Design the hook with which a firefighting robot drags loads. Idle, it stands upright against the tail wall and must not let a ring slip in or out. A hand swings it back to hang a ring in it, and under pull it lies level.

- Pivot: 20 mm pin, 28 mm behind the wall, between two cheeks 20 mm apart.
- Swing: 90 degrees from upright to level, stopped by the wall at both ends.
- Wall: flat from 36 mm below the pin to 118 mm above.
- Ring or shackle: up to 16 mm bar. Pull 3.7 kN, straight back.
- A return spring of 2 mm wire hooks in 13 mm behind and 40 mm above the pin, seen upright.
- Mud, water, gloved hands.
- 120 a year.

All the functions lie in one plane, so the hook is a single laser-cut profile in 19.05 mm S355. That leaves about 1 mm of play between the cheeks.

Upright, the tip touches the wall 53 to 84 mm above the pin, and the wall itself closes the mouth. No latch is needed. The slot is 20 mm wide for the 16 mm ring, and the way in past the tip is 24 mm.

A heel 28 mm below the pin and 16 mm behind it meets the wall when the hook has swung 90 degrees, which gives the second stop.

Level and loaded, the ring pulls 21 mm off the centre of the 22 mm wide back. That bends it with 78 N m, or 51 MPa, and tension adds 9 MPa. The 4 mm spring hole sits in the middle of that back, where bending is least. It is drilled after cutting, since a laser cannot cut so small a hole cleanly through 19 mm plate. The pin hole is 20.4 mm.

The model, in OpenSCAD:

```openscad
// Tow hook.

$fn = 96;

PLATE_19 = 19.05;
TAIL_Y = 582;
HOOK_Y = TAIL_Y + 28;
HOOK_PIN = 20;
HOOK_SPRING_EYE = [13, 40];

wall = TAIL_Y - HOOK_Y;
eps = 0.01;

function xy(p) = [p[0], p[1]];
function unit(v) = v / norm(v);

// The corner b, or the points of the arc that rounds it.
function corner(a, b, c, radius) =
    radius == 0 ? [b] :
    let (
        back = unit(a - b),
        ahead = unit(c - b),
        half = acos(back * ahead) / 2,
        centre = b + unit(back + ahead) * radius / sin(half),
        from = b + back * radius / tan(half) - centre,
        start = atan2(from[1], from[0]),
        turn = sign(cross(ahead, back)) * (180 - 2 * half),
        steps = ceil($fn * abs(turn) / 360)
    )
    [for (i = [0:steps])
        let (angle = start + turn * i / steps)
        centre + radius * [cos(angle), sin(angle)]];

// A polygon; a third number rounds that corner.
module outline(points) {
    n = len(points);
    polygon([
        for (i = [0:n - 1])
            let (p = points[i])
            each corner(
                xy(points[(i + n - 1) % n]),
                xy(p),
                xy(points[(i + 1) % n]),
                len(p) > 2 ? p[2] : 0
            )
    ]);
}

module through(points, diameter) {
    for (p = points)
        translate(p)
            cylinder(d = diameter, h = PLATE_19 + 2 * eps, center = true);
}

difference() {
    linear_extrude(height = PLATE_19, center = true)
        outline([
            [16, wall],
            [24, -10, 10],
            [24, 102, 24],
            [wall, 102, 18],
            [wall, 50, 3],
            [-18, 50, 3],
            [-18, 80, 8],
            [2, 80, 8],
            [2, 36, 8],
            [-25, 16, 12],
            [-25, -20, 18]
        ]);
    through([[0, 0]], HOOK_PIN + 0.4);
    through([HOOK_SPRING_EYE], 4);
}
```
